The output shaft of an IP67 throttle servo, 1,200 a year, delivers 1.77 N m at stall, sometimes through a 20 mm lever. Heights are from the lower bearing's underside. Two bearings, 6 x 13 x 3.5 mm, stand at 0 to 3.5 and 13.6 to 17.1 mm; the upper is fitted from the output end. A ten-tooth pinion of module 0.5, shifted out by 0.45 module, drives the shaft 2.9:1 at 9.75 mm centres, with teeth from 3.5 to 9.5 mm and 0.01 mm backlash. A 6 mm lip seal sits at 17.4 to 19.4 mm. The coupling needs a tang 5.8 mm in diameter, 3 mm across flats, from 20.3 to 24.2 mm. The lower end, at -0.5 mm, must hold a 4.4 x 2.8 mm magnet cup. Outdoors, -40 to +90 °C.

The tang stands in the weather and the gear takes 1.77 N m / 7.25 mm = 244 N. One piece of hardened 420 stainless serves both, and saves a joint that could slip or add play.

The tang is the slimmest section. Taken as a 4.96 x 3 mm rectangle, it sees 1,770 / (0.236 x 4.96 x 3²) = 168 MPa in torsion, low for this steel. The flats have a 0.2 mm root radius.

The diameters fall toward the output: a 6.006 mm journal, a 5.96 mm seal land, then the tang. The upper bearing slides freely over the last two before it is pressed home. A short cone between tang and land opens the seal's lip.

The gear has 29 teeth, 5.5 mm wide, between 7.2 mm collars that lie below its roots, so the hob runs out freely. The collars' ends also stop the bearings.

A 4.5 mm bore takes the cup and leaves 0.75 mm of wall. Tumbling rounds edges that could cut the seal. Journals and land are ground last, after hardening and in one holding, as tumbling would wear the press fits and mar the land.

The model, in CadQuery:

```python
"""Output shaft; z = 0 is the case's underside, 7 mm below the lower bearing's, and the output end is up."""

import math
import cadquery as cq

LEAD_IN = 0.3
ROOM_TOP = 6.5
SHAFT_D = 6
SHAFT_PLAY = 0.04
SHAFT_END = 0.15
TANG_D, TANG_AF, TANG_FOOT, TANG_TOP, TANG_ROOT = 5.8, 3, 27.3, 31.2, 0.2
SEAL_RAMP = 0.5  # the tang passes the seal's lip freely, and this cone opens the lip
COLLAR_D = 7.2
SHAFT_ROOT = 0.5
JOURNAL_FIT = 0.006
BEARING_W = 3.5
LOW_BEARING = 7
HIGH_BEARING = 20.6
HOLDER_BORE = 4.5
HOLDER_H = 2.8
MESHES = [(0.3, 10, 26), (0.3, 9, 31), (0.3, 9, 33), (0.4, 10, 25), (0.5, 10, 29)]  # module, pinion, wheel
BACKLASH = [0.04, 0.04, 0.02, 0.018, 0.01]  # the last two pinions are picked by their span to give this in each case, for 0.5 degrees at most at the tang
PRESSURE_ANGLE, SHIFT, TOPPING = 20, 0.45, 0.1  # in modules: pinions are shifted out and wheels in, and the pinions' tips are turned down
LAST = len(MESHES) - 1
OUT_GEAR_Z, OUT_GEAR_W = 10.7, 5.5


def polar(centre, radius, angle):
    return centre[0] + radius * math.cos(math.radians(angle)), centre[1] + radius * math.sin(math.radians(angle))


SHAFT_Z = ROOM_TOP


def tip_radius(module, teeth, shift):
    return module * (teeth / 2 + 1 + shift - TOPPING * (shift > 0))


def tooth_gaps(module, teeth, shift, backlash, z, width):
    """The involute spaces between the teeth, with round roots and half of the mesh's backlash; one tooth points along +x."""
    angle, pitch = math.radians(PRESSURE_ANGLE), module * teeth / 2
    base, root, outer = pitch * math.cos(angle), pitch - module * (1.25 - shift), tip_radius(module, teeth, shift) + module / 20
    tooth = (module * (math.pi / 2 + 2 * shift * math.tan(angle)) - backlash / 2) / (2 * pitch) + math.tan(angle) - angle

    def flank(radius, side):
        roll = math.acos(min(base / radius, 1))
        return polar((0, 0), radius, side * math.degrees(math.pi / teeth - tooth + math.tan(roll) - roll))

    radii = [base + (outer - base) * (k / 5) ** 1.5 for k in range(6)]
    gap = (
        cq.Workplane("XY", origin=(0, 0, z))
        .moveTo(*flank(base, -1))
        .threePointArc((root, 0), flank(base, 1))
        .spline([flank(r, 1) for r in radii[1:]], includeCurrent=True)
        .threePointArc((outer, 0), flank(outer, -1))
        .spline([flank(r, -1) for r in radii[-2::-1]], includeCurrent=True)
        .close()
        .extrude(width)
        .val()
    )
    return cq.Workplane("XY").polarArray(0, 180 / teeth, 360, teeth).eachpoint(lambda loc: gap.moved(loc))


def shaft_profile():
    """The output shaft's outside, from its inner end up."""
    journal, land, tang, collar = (SHAFT_D + JOURNAL_FIT) / 2, (SHAFT_D - SHAFT_PLAY) / 2, TANG_D / 2, COLLAR_D / 2
    gear, low, seal = tip_radius(MESHES[LAST][0], MESHES[LAST][2], -SHIFT), LOW_BEARING + BEARING_W, HIGH_BEARING + BEARING_W
    return [(journal - SHAFT_END, SHAFT_Z), (journal, SHAFT_Z + LEAD_IN), (journal, low), (collar, low), (collar, OUT_GEAR_Z), (gear, OUT_GEAR_Z),
            (gear, OUT_GEAR_Z + OUT_GEAR_W), (collar, OUT_GEAR_Z + OUT_GEAR_W), (collar, HIGH_BEARING), (journal, HIGH_BEARING), (journal, seal - LEAD_IN), (land, seal),
            (land, TANG_FOOT - SEAL_RAMP), (tang, TANG_FOOT), (tang, TANG_TOP - SHAFT_END), (tang - SHAFT_END, TANG_TOP)]


def flat_cut():
    """What is milled off the tang's +x side: a round root, and a chamfer at the top."""
    x = TANG_AF / 2
    return (
        cq.Workplane("XZ")
        .polyline([(x, TANG_FOOT), (SHAFT_D, TANG_FOOT), (SHAFT_D, TANG_TOP + SHAFT_END), (x - 2 * SHAFT_END, TANG_TOP + SHAFT_END), (x, TANG_TOP - SHAFT_END)])
        .close()
        .extrude(SHAFT_D, both=True)
        .faces("<Z")
        .edges("<X")
        .fillet(TANG_ROOT)
    )


module, _, teeth = MESHES[LAST]
shaft = (
    cq.Workplane("XZ")
    .polyline([(0, SHAFT_Z), *shaft_profile(), (0, TANG_TOP)])
    .close()
    .revolve(360, (0, 0, 0), (0, 1, 0))
)
shaft = (
    shaft.edges("%CIRCLE")
    .filter(lambda e: OUT_GEAR_Z + 1 < e.Center().z < HIGH_BEARING - 1)
    .sort(lambda e: e.radius())[0]
    .fillet(SHAFT_ROOT)
)
shaft = shaft.cut(tooth_gaps(module, teeth, -SHIFT, BACKLASH[LAST], OUT_GEAR_Z, OUT_GEAR_W))
for turn in (0, 180):
    shaft = shaft.cut(flat_cut().rotate((0, 0, 0), (0, 0, 1), turn))

holder_bore = (
    cq.Workplane("XY", origin=(0, 0, SHAFT_Z))
    .circle(HOLDER_BORE / 2)
    .extrude(HOLDER_H)
    .faces(">Z")
    .edges()
    .fillet(SHAFT_ROOT)
)

result = shaft.cut(holder_bore)
```
